A sweeping robot sucks litter through a slot that rides 112 mm above the ground. Each end of the slot must be closed nearly to the ground, or the fan draws clean air from the side.

Datum: middle of the slot's depth (y, rearward) and the ground (z).

- End wall: y = -36 to 36, flat only from z = 112 to 140, then it leans inward. At y = -36 and 36 the slot's front and rear plates stand 3 mm proud of it.
- Fixing points on it: M5 threads at y = ±16, z = 126; washers 15 mm across.
- A spinning brush's bristles reach back to about y = -25 below z = 100. Keep 5 mm clear.
- Closed down to 3 to 6 mm above flat ground; must give way to kerbs and stones up to 100 mm and spring back.
- Sun, rain, grit.
- 2,000 a year, the same piece for both ends.

It has to bend over a kerb thousands of times and still hang straight, so it is a flap of EPDM, which stands up to sun and ozone. At 4 mm thick it hangs 108 mm below the wall. It is cut flat on a steel-rule die. With no right or wrong face, one shape serves both ends.

The top band takes the full height of the wall's flat part, up to z = 140, and two 5.5 mm holes take the screws. Large washers spread the clamping, because a bare screw head would pull through rubber.

The lower edge is at z = 4. The rear edge runs straight down at y = 36, level with the wall, and touches the rear plate; if it is cut half a millimetre over, the rubber gives. The front edge starts at y = -29 and steps back to -19 between z = 112 and 100, which leaves about 6 mm to the bristles. Without the step, they would beat on the rubber.

So the end is not fully closed: below z = 100 the flap covers 55 of the slot's 72 mm. The 17 mm ahead of it stay open, about 18 cm² at each end against 2 cm² under the flap, and the fan draws clean air there. The 5 mm to the bristles leave room for only 1 mm more rubber, so no flat flap can close the end. The lead engineer has to choose before the flap is made: either the fan's flow is reckoned with this leak and found to be enough, or the brush is moved until its bristles reach back only to y = -41, 16 mm less than now, and the flap is cut out to y = -36.

CAD program (CadQuery, mm):

```python
"""Side curtain. Closes an end of the slot but for the front 17 mm, which stay open for the brush. Drawn flat: x here is the brief's y, y here is its z (height above the ground), and the thickness runs along z."""

import cadquery as cq

CLEAR = {3: 3.4, 4: 4.5, 5: 5.5, 6: 6.6, 8: 9, 10: 11, 12: 13.5, 16: 17.5}  # ISO 273 clearance holes
DUCT_LOW = 112
CURTAIN_T = 4
CURTAIN_TOP = 140
CURTAIN_SCREW_Z = 126
SIDE_CURTAIN_SCREWS = (-16, 16)

edge = [(-19, 4), (36, 4), (36, CURTAIN_TOP), (-29, CURTAIN_TOP), (-29, DUCT_LOW), (-19, DUCT_LOW - 12)]

result = (
    cq.Workplane("XY")
    .polyline(edge)
    .close()
    .pushPoints([(v, CURTAIN_SCREW_Z) for v in SIDE_CURTAIN_SCREWS])
    .circle(CLEAR[5] / 2)
    .extrude(CURTAIN_T)
)
```
